This panel closes the right-hand end of a flat-pack blanket chest and anchors the stay that holds the lid. It stands between the front and back walls, 350 mm apart, and reaches from the base to the rim at 350 mm.

From front and back alike, cam bolts stand 22.4 mm into it at heights 50 and 300 mm, and 6 mm dowels stand 20 mm into it at 82 and 268. All lie in the middle of its thickness. The bought cams are 14.8 mm across and 11.5 deep, with their centres 24 mm from the long walls. From the base come two dowels, 20 mm high and 96 mm either side of mid-depth, and a 4 x 40 screw at mid-depth that reaches in 25 mm.

The stay's bracket takes two 3.5 x 14 screws at height 310 mm, 122 and 154 mm from the back wall, which reach in 11 mm. The stay turns on a pivot at height 324 mm, 138 mm from the back wall and 15 mm off the panel's inner face. There it can pull with 460 N, up and toward the back, along the panel. Make it look like beech. Yearly need: 20,000.

The cams decide the thickness. Their bores are 15 mm across and 12 deep, so a 15 mm board keeps 3 mm behind them and the outer face stays whole. I take beech-faced MDF, 350 x 349 mm, with 1 mm of edging on the rim only. The other three edges are covered by the neighbours.

Each cam is reached by an 8 mm passage bored from the upright edge, which clears the 6.8 mm bolt head and leaves 3.5 mm of board on each side. The dowel holes in the edges are 21.5 mm deep, 1.5 mm more than the dowels need, so the boards close fully.

The lower edge also gets a 2.8 mm pilot, 26 mm deep, for the base screw. The stay's two pilots are 2.5 mm across and 12.5 deep, the most the board allows with 2.5 mm left. Their hold under the stay's pull has to be tested.

The model, in OpenSCAD:

```openscad
/*
Right end, seen from inside the chest.

x runs forward from mid-depth, with the back wall at x = -175; y runs up from the base; the inner face is z = 0.
*/

$fn = 96;

INSIDE = 350;
BOARD = 15;
BAND = 1;
PITCH = 32;  // the cabinet maker's 32 mm hole system
CAM_D = 15;
CAM_EDGE = 24;
CAM_END = 50;
CAM_BORE = 12;
BOLT_PASSAGE = 8;
DOWEL_D = 6;
DOWEL_L = 30;
DOWEL_IN_FACE = 10;
CAM_HEIGHTS = [CAM_END, INSIDE - CAM_END];
DOWEL_HEIGHTS = [CAM_END + PITCH, INSIDE - CAM_END - PITCH];
BASE_DOWELS = [-3 * PITCH, 3 * PITCH];  // along each end wall
BASE_SCREW_L = 40;
BASE_PILOT = 2.8;
PILOT = 2.5;
PILOT_DEPTH = 12.5;
POST_RISE = 14;
WALL_PIVOT = [138, -26];  // the stay's pivot: forward from the back wall, and up from the rim
CAMS = [for (x = [-1, 1], y = CAM_HEIGHTS) [x * (INSIDE / 2 - CAM_EDGE), y]];
WALL_BRACKET = [WALL_PIVOT[0] - INSIDE / 2, INSIDE + WALL_PIVOT[1] - POST_RISE];
BRACKET_HOLES = [for (x = [-1, 1]) [WALL_BRACKET[0] + x * PITCH / 2, WALL_BRACKET[1]]];
eps = 0.01;

// each plane's normal points out of the board
module lower_edge() {
    translate([0, 0, -BOARD / 2])
        rotate([90, 0, 0])
            children();
}

module upright_edges() {
    for (x = [-1, 1])
        translate([x * INSIDE / 2, 0, -BOARD / 2])
            rotate([0, x * 90, 0])
                children();
}

module bores(places, d, depth) {
    for (p = places)
        translate([p[0], p[1], -depth])
            cylinder(d = d, h = depth + eps);
}

module make_left_end() {
    dowel_depth = DOWEL_L - DOWEL_IN_FACE + 1.5;
    difference() {
        translate([-INSIDE / 2, 0, -BOARD])
            cube([INSIDE, INSIDE - BAND, BOARD]);
        bores(CAMS, CAM_D, CAM_BORE);
        upright_edges() {
            bores([for (y = CAM_HEIGHTS) [0, y]], BOLT_PASSAGE, CAM_EDGE);
            bores([for (y = DOWEL_HEIGHTS) [0, y]], DOWEL_D, dowel_depth);
        }
        lower_edge() {
            bores([for (x = BASE_DOWELS) [x, 0]], DOWEL_D, dowel_depth);
            bores([[0, 0]], BASE_PILOT, BASE_SCREW_L - BOARD + 1);
        }
    }
}

difference() {
    make_left_end();
    bores(BRACKET_HOLES, PILOT, PILOT_DEPTH);
}
```
